- Latches a pole to the hollow handle of a pool vacuum head. A wet hand must free it with no more than 20 N on each side.
- Datum: the handle's axis at its two opposite side holes, each 6.8 mm wide and 8.4 mm high, from 3.4 mm above the datum to 5 mm below it.
- Handle: 29 mm outside, with inner flats 23.2 mm apart and an open front of the same width, through which the part enters. There is room for 73 mm above the datum and 18 mm below.
- Two hooks, 56 to 60 mm above the datum, hold a tail in a 3.4 mm gap and catch its front face 4.75 mm before the axis.
- Pole: 32 mm outside, 29.5 mm inside, with 7 mm holes.
- Load: 200 N along the pole, shared by both sides.
- Pool water; 60,000 a year.

Two loose pins with a wire spring would do this, but one acetal moulding replaces all three and cannot rust. It is a V lying flat in the mould, with a button on each leg.

The buttons are 6.5 mm in diameter and span 39 mm when free, 38 mm when fitted. They stand 3 mm proud of the pole and move 4.5 mm to lie flush with the handle. They are cored from behind; the remaining 24 mm² carries 100 N at about 4 MPa.

The legs are 3 mm thick and meet 48 mm above the buttons. As a plain cantilever, 5 mm of bend takes about 8 N; the thinner 2 mm feet lower that a little. This should be easy for wet fingers, though light against knocks.

Each leg is moulded 0.5 mm too wide, so it rests against the handle without rattling. The thin feet also leave room to pinch the buttons through the opening. A 3 mm tail fits between the hooks.

CAD program (FreeCAD, mm):

```python
"""Pole clip. Origin between the buttons."""

import math

import FreeCAD as App
import Part
from FreeCAD import Vector

DRAFT = 1
LIP_R = 0.8
OPENING = 23.2
BUTTON_D, BUTTON_SPAN = 6.5, 39
LEG, FOOT, CLIP_WIDTH, LEG_R = 3, 2, 9.5, 8  # the thin feet leave room to pinch the buttons in through the handle's opening
CROTCH, CROTCH_R, KNEE, KNEE_GAP, HEEL, TOE = 48, 0.8, 22, 9, 6, 4
TAIL_TOP, CORE_SLOT = 63, 2
PRELOAD = 0.5  # each leg is moulded so much wider than it sits, and presses on the handle's wall

ORIGIN = Vector(0, 0, 0)
AXIS = Vector(0, -1, 0)  # outlines run anticlockwise about it


def inward(a, b):
    """Unit normal on the left of the way from a to b."""
    return AXIS.cross(b - a).normalize()


def turn_between(n, m):
    """Signed angle from n to m about AXIS, in degrees."""
    return math.degrees(math.atan2(n.cross(m).dot(AXIS), n.dot(m)))


def drafted(outline, height, draft):
    """Solid from y = 0 to height, narrowing by the draft angle.

    Each outline entry is a point, its inset direction, and the turn and centre
    of the arc to the next point. A turn of 0 is a straight line.
    """
    inset = height * math.tan(math.radians(draft))
    lift = Vector(0, height, 0)
    walls, bottom, top = [], [], []
    for (p, n, turn, centre), (q, m, _, _) in zip(outline, outline[1:] + outline[:1]):
        a, b = p + n * inset + lift, q + m * inset + lift
        if turn:
            walls.append(Part.makeLine(p, a).revolve(centre, AXIS, turn))
            top.append(Part.Vertex(a).revolve(centre, AXIS, turn))
            if (p - centre).Length > 1e-6:  # a sharp inner corner is the tip of a cone
                bottom.append(Part.Vertex(p).revolve(centre, AXIS, turn))
        else:
            walls.append(Part.Face(Part.makePolygon([p, q, b, a, p])))
            top.append(Part.makeLine(a, b))
            bottom.append(Part.makeLine(p, q))
    caps = [Part.Face(Part.Wire(bottom)), Part.Face(Part.Wire(top))]
    return Part.makeSolid(Part.makeShell(walls + caps))


x, apex = OPENING / 2 + PRELOAD, CROTCH_R + LEG
leg = [(CROTCH_R, CROTCH), (KNEE_GAP / 2, KNEE), (x - FOOT, HEEL), (x - FOOT, -TOE), (x, -TOE), (x, HEEL + 1),
       (KNEE_GAP / 2 + LEG, KNEE + 1), (apex, CROTCH)]
leg = [Vector(a, 0, b) for a, b in leg]

# right half of the outline, from the centre of the crotch down the leg and up to the tail
crotch = Vector(0, 0, CROTCH)
n = inward(leg[0], leg[1])
outline = [(crotch, Vector(0, 0, 0), 0, None), (crotch + n * n.dot(leg[0] - crotch), n, 0, None)]
for a, b, c, r in zip(leg, leg[1:], leg[2:], (LEG_R, LEG_R, LIP_R, LIP_R, LEG_R, LEG_R)):
    n, m = inward(a, b), inward(b, c)
    turn = turn_between(n, m)
    r = math.copysign(r, turn)
    centre = b + (n + m) * (r / (1 + n.dot(m)))
    outline += [(centre - n * r, n, turn, centre), (centre - m * r, m, 0, None)]

side = Vector(-1, 0, 0)
n = inward(leg[-2], leg[-1])
angle = math.acos(LEG / 2 / apex)
to_crotch = Vector(-math.cos(angle), 0, -math.sin(angle))
root = crotch - to_crotch * apex
outline += [
    (leg[-1], n, turn_between(n, side), leg[-1]),
    (leg[-1], side, math.degrees(angle), crotch),
    (root, to_crotch, -math.degrees(angle), root),
    (root, side, 0, None),
    (Vector(LEG / 2, 0, TAIL_TOP), Vector(-1, 0, -1), 0, None),
    (Vector(0, 0, TAIL_TOP), Vector(0, 0, -1), 0, None),
]
half = drafted(outline, CLIP_WIDTH / 2, DRAFT)
half = half.fuse(half.mirror(ORIGIN, Vector(0, 1, 0)))

button = Part.makeCylinder(BUTTON_D / 2, BUTTON_SPAN / 2 - x + 1, Vector(x - 1, 0, 0), Vector(1, 0, 0))
rim = max(button.Edges, key=lambda e: e.CenterOfMass.x)
button = button.makeFillet(LIP_R, [rim])
half = half.fuse(button)

# the buttons are cored from behind
core_x = (BUTTON_SPAN / 2 + x - CORE_SLOT) / 2
reach = (BUTTON_SPAN / 2 - x - 1 - CORE_SLOT) / 2
up, down = Vector(0, 0, 1), Vector(0, 0, -1)
outer, inner = Vector(core_x + reach, 0, 0), Vector(core_x - reach, 0, 0)
slot = [
    (outer + down * (CORE_SLOT / 2), up, 180, outer),
    (outer + up * (CORE_SLOT / 2), down, 0, None),
    (inner + up * (CORE_SLOT / 2), down, 180, inner),
    (inner + down * (CORE_SLOT / 2), up, 0, None),
]
core = drafted(slot, CLIP_WIDTH, -DRAFT)
core.translate(Vector(0, CORE_SLOT - BUTTON_D / 2, 0))
half = half.cut(core)

clip = half.fuse(half.mirror(ORIGIN, Vector(1, 0, 0)))

# the crotch widens towards both sides of the clip
w = CLIP_WIDTH / 2
wide = CROTCH_R + w * math.tan(math.radians(DRAFT))
profile = Part.makePolygon([
    Vector(0, -w, CROTCH),
    Vector(0, -w, CROTCH - wide),
    Vector(0, 0, CROTCH - CROTCH_R),
    Vector(0, w, CROTCH - wide),
    Vector(0, w, CROTCH),
    Vector(0, -w, CROTCH),
])
clip = clip.cut(Part.Face(profile).revolve(crotch, AXIS, 360))

result = clip.removeSplitter()
Part.show(result)
```
